- Top of the welded base of a six-legged motion platform; it carries three leg pedestals. Datum: its centre.
- Below, a frame of 40 mm tubes is welded on. Its outer faces lie 459 mm out on three long sides and 783.8 mm out on three short sides.
- A pedestal stands at each short side, its outer edge flush and its inner edge 635.8 mm out. Each takes four M10 screws from above: at 733.8 and 654.8 mm out on the centreline, and at 654.8 mm out, 83 mm to either side.
- Each pedestal is located by two 8 mm dowels, 647.8 mm out and 45 mm to either side.
- Two legs pull or push on each pedestal with up to 9.6 kN each, about 35° from upright. They pivot 116 mm above the deck, 697.5 mm out, and lean inward: when both pull, they also draw the pedestal toward the centre with 9.6 kN.
- The frame leaves no good access to nuts from below.
- Indoors; people touch the edges.
- 30 a year.

The screws have to hold without nuts, so the deck itself must take their threads. S235 plate 10 mm thick gives an M10 thread one diameter long, and it welds readily to the tubes.

Both legs of a corner lift with 2 × 9.6 × cos 35° = 15.7 kN. Shared evenly by four M10 screws of 58 mm², that would be 68 MPa. But the legs also tip the pedestal about its inner edge, with 15.7 kN × 62 mm + 9.6 kN × 116 mm = 2,087 N·m. The outer screw stands 98 mm from that edge; if it held this alone, it would take 21.3 kN and see 367 MPa. A screw of class 8.8 yields at 640 MPa. The deck's thread, sheared over about 250 mm², sees 85 MPa, and S235 yields in shear at about 136 MPa.

The outline is a triangle with cut-off tips, 1,280 mm on its long sides and 155 mm on its short ones, so that it ends flush with the frame. It is laser-cut. The pedestals' holes are drilled in a jig, because their positions set where the legs stand. Dowel holes reamed to 7.98 mm grip the 8 mm pins.

A 0.5 mm chamfer runs round both faces, where hands meet the cut edge.

The part in FreeCAD (millimetres):

```python
"""Deck."""

from math import sqrt
import FreeCAD as App
import Part
from FreeCAD import Vector

EDGE_BREAK = 0.5  # chamfer on cut edges that a hand meets; where none is drawn, the program or the tumbler breaks the edge
CORNERS = (90, 210, 330)  # directions of the base's corners
BASE_LONG, BASE_SHORT, DECK_T = 1280, 155, 10
BASE_CORNER = (2 * BASE_LONG + BASE_SHORT) / sqrt(12)  # centre to a short side
DOWEL_TIGHT = 7.98
PED_BOLTS = [(-50, 0, 70), (-129, 0, 40), (-129, 83, 15), (-129, -83, 15)]  # x, y, height of the head's seat
PED_DOWELS = [(-136, 45), (-136, -45)]


def triangle(long, short, first):
    """Corners of a triangle with its tips cut off; the first short side looks toward that angle."""
    reach = (2 * long + short) / sqrt(12)
    return [App.Rotation(Vector(0, 0, 1), first + turn).multVec(Vector(reach, s * short / 2, 0)) for turn in (0, 120, 240) for s in (-1, 1)]


def outline(points):
    return Part.Face(Part.makePolygon(points + points[:1]))


PEDESTALS = [
    App.Placement(Vector(0, 0, 0), App.Rotation(Vector(0, 0, 1), a)) * App.Placement(Vector(BASE_CORNER, 0, 0), App.Rotation())
    for a in CORNERS
]

deck = outline(triangle(BASE_LONG, BASE_SHORT, CORNERS[0])).extrude(Vector(0, 0, DECK_T))
rims = [e for e in deck.Edges if abs(e.CenterOfMass.z - DECK_T / 2) > DECK_T / 4]
deck = deck.makeChamfer(EDGE_BREAK, rims)

holes = []
for pedestal in PEDESTALS:
    for x, y, _ in PED_BOLTS:
        holes.append(Part.makeCylinder(10 / 2, DECK_T + 2, pedestal.multVec(Vector(x, y, -1))))
    for x, y in PED_DOWELS:
        holes.append(Part.makeCylinder(DOWEL_TIGHT / 2, DECK_T + 2, pedestal.multVec(Vector(x, y, -1))))

result = deck.cut(holes)
Part.show(result)
```
